A steered, driven robot wheel needs a link between its kingpin and its axle, 100 a year, exposed to rain and grit. The kingpin is 24 mm thick and upright, with a 6 x 36 mm cross pin at mid height, parallel to the axle; the level axle lies at that height, 40 mm to one side, and measured from the kingpin's axis towards the wheel its 28 mm collar with level flats 22 mm apart ends at 23 mm, followed by a 17 mm shank back to 9 mm on the far side, where an M16 nut sits. Steering puts up to 60 N m on the joint and the drive 43 N m on the flats, the wheel carries 1.25 kN, and the link turns 90° each way between faces 50 mm apart and past a bar that begins 66 mm from the kingpin.

Two bores at right angles, 40 mm apart, and a slot for the flats make this a compact block. I mill it from 6061-T6 in three set-ups.

It is 44 mm high, which leaves 3 mm above and below. Round the kingpin the wall is 7 mm, and 6.5 mm where it blends into the nut's face. The cross pin is pressed through both; at 60 N m it shears with 60 / 0.024 = 2.5 kN on each side, or 88 MPa. Its hole is reamed, so that the pressed pin leaves no play in the steering.

The axle's shank goes through 32 mm of metal, and the nut pulls its collar into a slot 22 wide and 6 deep, whose sides take the drive torque. The nut's face is a flat at the far end, with the metal round the kingpin blended into it, clear of a socket on the nut.

The outer corner sweeps a radius of 63 mm, so the link passes the bar by 3 mm at any lock.

The model, in build123d:

```python
"""Knuckle. The origin is on the kingpin's axis at mid height, and the wheel lies towards -Y."""

import math
from build123d import *

X, Y, Z = Vector(1, 0, 0), Vector(0, 1, 0), Vector(0, 0, 1)
CUT = Mode.SUBTRACT
TYRE_W = 50
KINGPIN_GAP, TRAIL = 16, 40  # from the kingpin to the tyre's inner face and to the axle
COLLAR_Z = (-43, -25)  # this and NUT_Z run outward along the axle, from the tyre's outer face
FLATS = 22
FLATS_SEAT = 6
SHANK_D = 17
SHANK_L = 32
NUT_Z = COLLAR_Z[0] - SHANK_L
KINGPIN_D = 24
KNUCKLE_R = 19
KNUCKLE_H = 44
CROSS_PIN = (6, 36)
KNUCKLE_Y = [-KINGPIN_GAP - TYRE_W - z for z in (COLLAR_Z[0] + FLATS_SEAT, COLLAR_Z[0], NUT_Z)]  # outer face, seats of the axle's collar and nut


def at(point, way=Z):
    """A place whose z points along way: out of the work, for a hole or a screw."""
    return Plane(origin=point, z_dir=way).location


def chamfered(points):
    """The corners of a closed outline, each chamfer as its two ends."""
    out = []
    for k, p in enumerate(points):
        if len(p) == 2:
            out.append(p)
            continue
        for q in (points[k - 1], points[(k + 1) % len(points)]):
            share = p[2] / math.dist(p[:2], q[:2])
            out.append((p[0] + (q[0] - p[0]) * share, p[1] + (q[1] - p[1]) * share))
    return out


def outline(points):
    """A face through (x, y) or (x, y, corner radius)."""
    clockwise = sum(a[0] * b[1] - b[0] * a[1] for a, b in zip(points, points[1:] + points[:1])) < 0
    with BuildSketch() as sketch:
        Polygon(*[p[:2] for p in points[::-1 if clockwise else 1]], align=None)
        for x, y, radius in (p for p in points if len(p) == 3):
            fillet(sketch.vertices().sort_by_distance((x, y, 0))[0], radius)
    return sketch.sketch


def oblong(length, width, radius=0):
    with BuildSketch() as sketch:
        if radius == width / 2:
            SlotOverall(length, width)
        elif radius:
            RectangleRounded(length, width, radius)
        else:
            Rectangle(length, width)
    return sketch.sketch


def prism(sketch, span, axis="z", mode=Mode.ADD):
    """Extrudes a sketch over a span of that axis; along x it is drawn in (y, z), along y in (x, z)."""
    plane, way = {"x": (Plane.YZ, X), "y": (Plane.XZ, Y), "z": (Plane.XY, Z)}[axis]
    extrude(Pos(way * min(span)) * (plane * sketch), amount=abs(span[1] - span[0]), dir=way, mode=mode)


def block(xs, ys, zs, mode=Mode.ADD, radius=0):
    prism(Pos(sum(xs) / 2, sum(ys) / 2) * oblong(abs(xs[1] - xs[0]), abs(ys[1] - ys[0]), radius), zs, mode=mode)


def span(width, middle=0):
    return middle - width / 2, middle + width / 2


def turned(outside, inside=None, places=(Location(),), mode=Mode.ADD):
    inside = inside or [(0, outside[0][1]), (0, outside[-1][1])]
    solid = revolve(Plane.XZ * outline(chamfered(outside + inside[::-1])), Axis.Z, mode=Mode.PRIVATE)
    add([place * solid for place in places], mode=mode)


def tube(radii, zs, places=(Location(),), mode=Mode.ADD):
    turned([(radii[1], z) for z in zs], [(radii[0], z) for z in zs], places, mode)


def drill(d, places, depth, above=0):
    tube((0, d / 2), (-depth, above), places, CUT)


(face, collar, nut), nose_x, r = KNUCKLE_Y, TRAIL + 17, KNUCKLE_R
with BuildPart() as part:
    prism(outline([(-r, face, r), (nose_x, face, 3), (nose_x, nut, 3), (16, nut, 10), (9, r, 12), (-r, r, r)]), span(KNUCKLE_H))
    block(span(4 * TRAIL), (face, collar), span(FLATS), CUT)  # takes the axle's flats
    drill(KINGPIN_D, [Pos(0, 0, KNUCKLE_H / 2)], KNUCKLE_H)
    drill(SHANK_D, [at((TRAIL, nut, 0), Y)], SHANK_L)
    drill(CROSS_PIN[0], [at((0, r, 0), Y)], r - collar)

result = part.part
```
